- Seals the hinged lid of a vacuum robot's dust bin.
- The bin is under suction, 1,200 Pa at most, so a leak lets air in and weakens the pick-up.
- Lid: flat underside. Bin rim: 1.6 wide, flush with the lid's outline. With the lid latched they stand 1.0 apart.
- Outline of both, from the robot's centre: wrapped round 5 mm radii at (±63, −16), (±63, 46) and (±40, 75.5).
- A rib under the lid starts 3.7 inside that outline.
- The lid is opened daily by hand and held by one light catch at the rear.
- 50,000 a year; dry dust, now and then a rinse.

One light catch can't press a hard seal flat, so the gasket has to be soft. I choose foam 1.5 thick. In the 1.0 gap it is squeezed by a third, which takes up some warp of lid and rim without forcing the catch.

It follows the lid's outline and is 3.2 wide, twice the rim. The rim can then sit up to 1.6 further in and still land fully on foam. On the inside, 0.5 remains to the lid's rib, which guides the strip as it is stuck on.

The gasket is cut as one closed ring from self-adhesive sheet with a steel-rule die. A strip laid round the edge would waste less foam, but would leave a joint that could leak. It stays on the lid, where falling dust doesn't settle on it when the bin is emptied.

The model, in build123d:

```python
"""Bin lid gasket."""

from math import acos, atan2, cos, degrees, dist, radians, sin
from build123d import *

def polar(r, angle, centre=(0, 0)):
    return centre[0] + r * cos(radians(angle)), centre[1] + r * sin(radians(angle))


def bearing(a, b):
    return degrees(atan2(b[1] - a[1], b[0] - a[0]))


DRAFT = 0.6
BIN_X = 68
BIN_FRONT = -21
BIN_REAR = 80.5
BIN_FLAT_X = 42
BIN_CORNER_Y = 48
LID_GASKET_T = 1.5
LID_GASKET_W = 3.2
ADD = Mode.ADD


def wrap(*circles):
    """The outline that a band takes round circles (x, y, r), listed anticlockwise."""
    nexts = circles[1:] + circles[:1]
    normals = [bearing(a, b) - degrees(acos((a[2] - b[2]) / dist(a[:2], b[:2]))) for a, b in zip(circles, nexts)]
    with BuildSketch() as s:
        with BuildLine():
            for k, (a, b) in enumerate(zip(circles, nexts)):
                CenterArc(a[:2], a[2], normals[k - 1], (normals[k] - normals[k - 1]) % 360)
                Line(polar(a[2], normals[k], a), polar(b[2], normals[k], b))
        make_face()
    return s.sketch


def prism(sketch, z0, z1, mode=ADD, lean=DRAFT, plane=Plane.XY):
    """Extrudes a sketch from z0 to z1. It has its drawn size at z0 and narrows by lean toward z1."""
    way = plane.z_dir * (1 if z1 > z0 else -1)
    start = plane.offset(z0)
    solids = extrude(start * sketch, abs(z1 - z0), dir=way, mode=Mode.PRIVATE).solids()
    if lean:
        flanks = [[f for f in s.faces() if abs(f.normal_at().dot(way)) < 0.5] for s in solids]
        solids = [s.draft(f, Plane(start.origin, z_dir=way), lean) for s, f in zip(solids, flanks)]
    add(solids, mode=mode)


def slab(sketch, z0, z1, mode=ADD, plane=Plane.XY):
    """An extrusion without draft."""
    prism(sketch, z0, z1, mode, 0, plane)


def bin_plan(by=0, front=BIN_FRONT):
    r = 5
    half = [(BIN_X - r, front + r), (BIN_X - r, BIN_CORNER_Y - 2), (BIN_FLAT_X - 2, BIN_REAR - r)]
    return wrap(*[(x, y, r + by) for x, y in half], *[(-x, y, r + by) for x, y in reversed(half)])


sketch = bin_plan() - bin_plan(-LID_GASKET_W)
t = LID_GASKET_T

with BuildPart() as p:
    slab(sketch, 0, t)

result = p.part
```
